This part joins the fixed and folding halves of a spray drone's arm, 18,000 a year, in chemical spray. From the arm's axis at the pivot (x outward, y to the folding side, z up, mm), the fixed half is a 35 octagon ending at x = -8, with M3 threads on four sides at x = -48 and -26; the folding half turns 115 degrees on a vertical M5 bolt at y = 30, with a lug 24 high, and its 40 barrel needs support on the -y side out to x = 54. A sleeve clamps both, by a 51 × 4 thread from x = 16 to 38 and a cone from 47.4 diameter at x = 42 to 44.4 at x = 54; a clip's fork, 14 wide inside, swings 100 degrees from -x towards -y, with a stop at each end, on a vertical M4 bolt at y = -30, an 8 hose passes at x = -55, z = -34, and lift at x = 454 is 62 N hovering, 147 N at most.

Full lift bends the joint with 147 N × 0.454 m = 67 N m, far too much for the pivot bolt. A half-round tongue therefore cradles the barrel, and the sleeve closes round both. At the thread's root the tongue alone bears about 22 MPa.

Towards the body, a socket 49 mm long grips the octagon, held by eight M3 screws. Its inmost 19 mm is straight, for a close fit; the rest has draft.

Two ears hold the pivot, 24.3 mm apart for the 24 mm lug. Pockets keep their walls even. Glass-filled nylon lets one moulding include ears, thread, clip boss and hose eye, with three slides; the pivot is reamed in line afterwards.

Local stress is the weak point. At a lasting 60 MPa I estimate 106 N of lift: enough for hovering, short of 147 N. It is still to be tested.

CAD program (CadQuery, mm):

```python
"""Inner hinge."""

import math
import cadquery as cq

HINGE_R = 370
WALL = 3
DRAFT = 0.6
LOCK_THREAD = (51, 4, 1.5, 1.2, 30)
LOCK_D = LOCK_THREAD[0]
CLEAR = {3: 3.4, 4: 4.5, 5: 5.5, 6: 6.6}
STUB_AF = 35
STUB_BORE = 29
STUB_FROM, STUB_L = 60, 302
SOCKET_AF = STUB_AF + 0.2
SOCKET_SEAT = 19
PIVOT_Y, PIVOT_HOLE = 30, 5.2
HINGE_BACK, HINGE_D = -57, 44
HINGE_SCREWS, HINGE_PAD_D, HINGE_PAD = (-48, -26), 8, 22.7  # the screws' tips stay 0.2 inside the stub's wall
HINGE_PLUG_X, HINGE_PLUG_D = -37, 11
FLANGE_FROM, FLANGE_TO, FLANGE_D = -8, 10, 48
EAR_R, EAR_IN, EAR_OUT, EAR_BACK, EAR_FLOOR = 8, 12.15, 20.5, -19, 22
EAR_POCKETS = [(-16.5, -7, 14, 25), (-16.5, -5, 27, 34), (-4.5, 7.5, 16.5, 25), (5, 7.5, 27, 33)]
EAR_CORE, HEEL_POCKET = (-16, -7.5, 16.5, 19.5), (-6.5, 6.5, -25.3, -22.8)
TONGUE_TO = 54
TONGUE_BORE = 40.04
TONGUE_D = 47.4
TONGUE_TIP_D = 44.4
TONGUE_ROOT_D, GUSSET_R = 50, 6  # the root bears 17 MPa at full thrust
LOCK_TO = 38
SLEEVE_THREAD = 24
SLEEVE_FROM = FLANGE_TO + 2 * LOCK_THREAD[1]  # half a turn is left to draw the cone tight
LUG_TO = FLANGE_TO + GUSSET_R
KNUCKLE_D = 40
CLIP_Y = -30
CLIP_SWING = 100
CLIP_HOLE = 4.2
CLIP_EYE = 5
CLIP_IN = 7
CLIP_WEB = 3
EYE_X, EYE_Z, EYE_D = -55, -34, 8.5  # this far inboard of the pivot, the hose's way grows by only about 9 as the arm folds, and ends shorter


def tan(angle):
    return math.tan(math.radians(angle))


def cos(angle):
    return math.cos(math.radians(angle))


def sin(angle):
    return math.sin(math.radians(angle))


def swung(point, angle, about=(0, 0)):
    x, y = point
    return about[0] + x * cos(angle) - y * sin(angle), about[1] + x * sin(angle) + y * cos(angle)


def pocket(cell, mouth, floor):
    """A drafted pocket that keeps a moulding's walls even."""
    x0, x1, y0, y1 = cell
    plane = cq.Plane(((x0 + x1) / 2, (y0 + y1) / 2, mouth), (1, 0, 0), (0, 0, floor - mouth))
    return cq.Workplane(plane).rect(x1 - x0, y1 - y0).extrude(abs(floor - mouth), taper=1)


def peg(d, start, end, draft=0):
    """A round peg between two points; it narrows toward the end by the draft."""
    way = cq.Vector(*end) - cq.Vector(*start)
    high = way.Length
    if draft:
        return cq.Solid.makeCone(d / 2, d / 2 - high * tan(draft), high, cq.Vector(*start), way)
    return cq.Solid.makeCylinder(d / 2, high, cq.Vector(*start), way)


def turned(profile):
    """Revolves (diameter, x) corners about the x axis."""
    return cq.Workplane("XY").polyline([(x, d / 2) for d, x in profile]).close().revolve(360, (0, 0, 0), (1, 0, 0))


def radial(x, turn, r):
    """A point at a radius from the x axis, turned from +y toward +z."""
    return x, r * cos(turn), r * sin(turn)


def octagon(across, x, way):
    """An octagon across the x axis, with flats toward y and z."""
    plane = cq.Plane((x, 0, 0), (0, cos(22.5), sin(22.5)), (way, 0, 0))
    return cq.Workplane(plane).polygon(8, across / cos(22.5))


stop = STUB_FROM + STUB_L - HINGE_R
web = CLIP_WEB / 2

body = turned([
    (0, HINGE_BACK), (HINGE_D + 1.5, HINGE_BACK), (HINGE_D + 1.5, HINGE_BACK + 2), (HINGE_D, HINGE_BACK + 3),
    (HINGE_D, FLANGE_FROM - 1), (FLANGE_D, FLANGE_FROM + 2), (FLANGE_D, FLANGE_TO - 4), (TONGUE_ROOT_D, FLANGE_TO - 1),
    (TONGUE_ROOT_D, LUG_TO - 3), (TONGUE_D, LUG_TO + 1), (TONGUE_D, SLEEVE_FROM + SLEEVE_THREAD),
    (TONGUE_TIP_D, TONGUE_TO), (0, TONGUE_TO),
])

# the lock ring's thread
_, pitch, deep, wide, angle = LOCK_THREAD
core = LOCK_D - 2 * deep - 0.1
root_d, rim_d = LOCK_D - 2 * deep, LOCK_D + 0.4
tip, flank = wide / 2, wide / 2 + (rim_d - root_d) / 2 * tan(angle)
turn = (
    cq.Workplane("XZ")
    .polyline([(root_d / 2, -tip), (rim_d / 2, -flank), (rim_d / 2, flank), (root_d / 2, tip)])
    .close()
    .sweep(cq.Wire.makeHelix(pitch, pitch, rim_d / 2), isFrenet=True)
    .val()
)
turns = math.ceil((LOCK_TO - FLANGE_TO + pitch / 2) / pitch)
grooves = [turn.moved(cq.Location(cq.Plane.named("YZ", (FLANGE_TO + k * pitch, 0, 0)))) for k in range(turns)]
neck = turned([
    (0, FLANGE_TO - 1), (core, FLANGE_TO - 1), (core, LUG_TO), (LOCK_D, LUG_TO + deep),
    (LOCK_D, LOCK_TO - deep), (core, LOCK_TO), (0, LOCK_TO),
]).cut(cq.Workplane("XY").newObject(grooves))
body = body.union(neck)

# only the lower half of the tongue stays
body = body.cut(
    cq.Workplane("XY")
    .box(2 * TONGUE_TO - FLANGE_TO, LOCK_D, 2 * LOCK_D, centered=(False, False, True))
    .edges("|Z")
    .fillet(GUSSET_R)
    .translate((FLANGE_TO, 0, 0))
)
body = body.cut(
    cq.Workplane(cq.Plane((LUG_TO + 1, LOCK_D / 2, 0), (0, 1, 0), (-1, 0, 0)))
    .rect(LOCK_D, KNUCKLE_D)
    .extrude(LUG_TO + 1 - FLANGE_TO, taper=1)
)

# heel: a block above the clip, and a toe that stops its swing
HEEL_TIP, HEEL_TIP_W = swung((9, web), CLIP_SWING - 180, (0, CLIP_Y)), 4
heel = [(-9, -19), (-9, CLIP_Y + web), (5, CLIP_Y + web), (5, -19)]
toe = [swung((-10, web), CLIP_SWING - 180, (0, CLIP_Y)), HEEL_TIP, (HEEL_TIP[0] + HEEL_TIP_W, HEEL_TIP[1]), (9, -19)]
for points in (heel, toe):
    body = body.union(
        cq.Workplane("XY").polyline(points).close().extrude(CLIP_IN, taper=DRAFT).mirror("XY", union=True)
    )

ears = [(EAR_BACK, 6), (FLANGE_TO, 6), (FLANGE_TO, PIVOT_Y + EAR_R / 2), (EAR_R / 2, PIVOT_Y + EAR_R), (EAR_BACK, PIVOT_Y + EAR_R - 2)]
body = body.union(
    cq.Workplane("XY")
    .placeSketch(cq.Sketch().polygon(ears + ears[:1]).vertices().fillet(3))
    .extrude(EAR_OUT, taper=DRAFT)
    .mirror("XY", union=True)
)

for side in (1, -1):
    for cell in EAR_POCKETS:
        body = body.cut(pocket(cell, side * EAR_OUT, side * (EAR_IN + WALL)))
    body = body.cut(pocket(EAR_CORE, side * (EAR_IN + WALL), side * (EAR_IN - 0.5)))
    body = body.union(peg(2 * CLIP_EYE, (0, CLIP_Y, 0), (0, CLIP_Y, side * CLIP_IN), DRAFT))
    body = body.union(peg(HINGE_PLUG_D, (HINGE_PLUG_X, 0, side * (HINGE_PAD - 2)), (HINGE_PLUG_X, 0, side * HINGE_PAD), 10))
    body = body.cut(pocket(HEEL_POCKET, side * (CLIP_IN + 2), side * web))
    body = body.cut(peg(CLIP_HOLE, (0, CLIP_Y, 0), (0, CLIP_Y, side * CLIP_IN), -DRAFT))
body = body.cut(peg(PIVOT_HOLE, (0, PIVOT_Y, -EAR_OUT), (0, PIVOT_Y, EAR_OUT)))

# screw pads and the hose's eye
for x in HINGE_SCREWS:
    for k in range(4):
        body = body.union(peg(HINGE_PAD_D, radial(x, 90 * k, HINGE_PAD), radial(x, 90 * k, HINGE_PAD - 2), -10))
eye_top = 2 - HINGE_D / 2
body = body.union(
    cq.Workplane(cq.Plane((EYE_X, 0, eye_top), (1, 0, 0), (0, 0, -1)))
    .placeSketch(cq.Sketch().rect(3.6, 15).vertices().fillet(1.2))
    .extrude(eye_top - (EYE_Z - 7), taper=1)
)

# the room for a stub: a straight seat at its floor, and draft from there
drafted = stop - SOCKET_SEAT - HINGE_BACK
body = body.cut(octagon(SOCKET_AF, stop, -1).extrude(SOCKET_SEAT))
body = body.cut(octagon(SOCKET_AF + 2 * drafted * tan(DRAFT), HINGE_BACK, 1).extrude(drafted, taper=DRAFT))

# the bore, and the room between the ears
knuckle_d = TONGUE_BORE - 2 * (TONGUE_TO - stop - WALL) * tan(DRAFT)
body = body.cut(turned([
    (0, stop), (STUB_BORE, stop), (STUB_BORE + 0.2, stop + WALL), (knuckle_d, stop + WALL),
    (TONGUE_BORE, TONGUE_TO), (0, TONGUE_TO),
]))
body = body.cut(
    cq.Workplane("XY", origin=(0, 0, -EAR_IN))
    .polyline([
        (EAR_BACK - 1, EAR_FLOOR), (stop + WALL, EAR_FLOOR), (stop + WALL, 0),
        (FLANGE_TO, 0), (FLANGE_TO, 2 * PIVOT_Y), (EAR_BACK - 1, 2 * PIVOT_Y),
    ])
    .close()
    .extrude(2 * EAR_IN)
)

body = body.cut(peg(EYE_D, (EYE_X - 3, 0, EYE_Z), (EYE_X + 3, 0, EYE_Z)))
for x in HINGE_SCREWS:
    for k in range(4):
        body = body.cut(peg(CLEAR[3], (x, 0, 0), radial(x, 90 * k, HINGE_PAD)))

result = body
```
